- Closes the back of a drone's camera ball and keeps two small cameras pressed home.
- Origin: the ball's centre; x along the tilt axis, y towards the lenses, z up.
- Ball: 29 mm radius, flat at x ±22, open at y -16, with a rim 48.4 across.
- Three 2.2 mm tapping screws come in from behind, at (x, z) = (12, 15), (12, -15) and (-17, 0).
- A foam pad, 12 wide and 20 to 24 high, sits on this piece with its back at y -24 and is squeezed 3 mm.
- Around it: a fork with cheeks at x ±23 and a bridge 31 from the centre. Everything tilts through 190°.
- Load: lenses point up for landing, so 26 g of cameras at 27 g, 7 N, press on it besides the foam.
- 100 a year.

It simply completes the sphere, flats included, so it turns in the fork with the ball's own clearance: 1 mm at the cheeks, 2 at the bridge.

The wall is 1.4 mm, but the inside ends in a flat floor at y -24. That gives the pad a square seat and leaves up to 5 mm of solid plastic behind it, where foam and cameras push.

Each screw has a 7 mm boss with its head sunk to y -18, so 2 mm is clamped and no head stands out of the sphere. The holes are 2.6 mm, free for the screw, which cuts its thread in the ball.

The rim is trimmed to 47.6 mm across, because a sphere cut at this plane would end in a thin, sharp edge. ASA is printed standing on that rim; supports under the floor come out through the open side.

The part in FreeCAD (millimetres):

```python
"""Camera cap."""

import math
import FreeCAD as App
import Part
from FreeCAD import Vector

TAPPING_HOLE = 2.6
BALL_R = 29
BALL_WALL = 1.4
BALL_SIDE = 22
BALL_SPLIT = -16
BALL_GRIP = 2
BALL_SCREWS = [(12, 15), (12, -15), (-17, 0)]
CAMERA_PAD_BACK = -24


def block(x0, x1, s0, s1, z0, z1):
    """A box between two x, two stations and two heights."""
    corner = Vector(min(x0, x1), -max(s0, s1), min(z0, z1))
    return Part.makeBox(abs(x1 - x0), abs(s1 - s0), abs(z1 - z0), corner)


def rod(a, b, d):
    axis = Vector(*b) - Vector(*a)
    return Part.makeCylinder(d / 2, axis.Length, Vector(*a), axis)


def ball(inset, y0, y1):
    sphere = Part.makeSphere(BALL_R - inset).rotated(Vector(0, 0, 0), Vector(1, 0, 0), 90)
    return sphere.common(block(inset - BALL_SIDE, BALL_SIDE - inset, -y0, -y1, -40, 40))


BALL_RIM = math.sqrt(BALL_R**2 - BALL_SPLIT**2)

room = ball(BALL_WALL, CAMERA_PAD_BACK, BALL_SPLIT + 1)
for x, z in BALL_SCREWS:
    room = room.cut(rod((x, -40, z), (x, -4, z), 7))

part = ball(0, -40, BALL_SPLIT)
part = part.common(rod((0, -40, 0), (0, 0, 0), 2 * BALL_RIM - 0.8))
part = part.cut(room)
seat_y = BALL_SPLIT - BALL_GRIP
for x, z in BALL_SCREWS:
    part = part.cut(rod((x, seat_y + 4, z), (x, seat_y - 4, z), TAPPING_HOLE))
    part = part.cut(rod((x, seat_y, z), (x, seat_y - 12, z), 2 * 2.4))

result = part.removeSplitter()
Part.show(result)
```
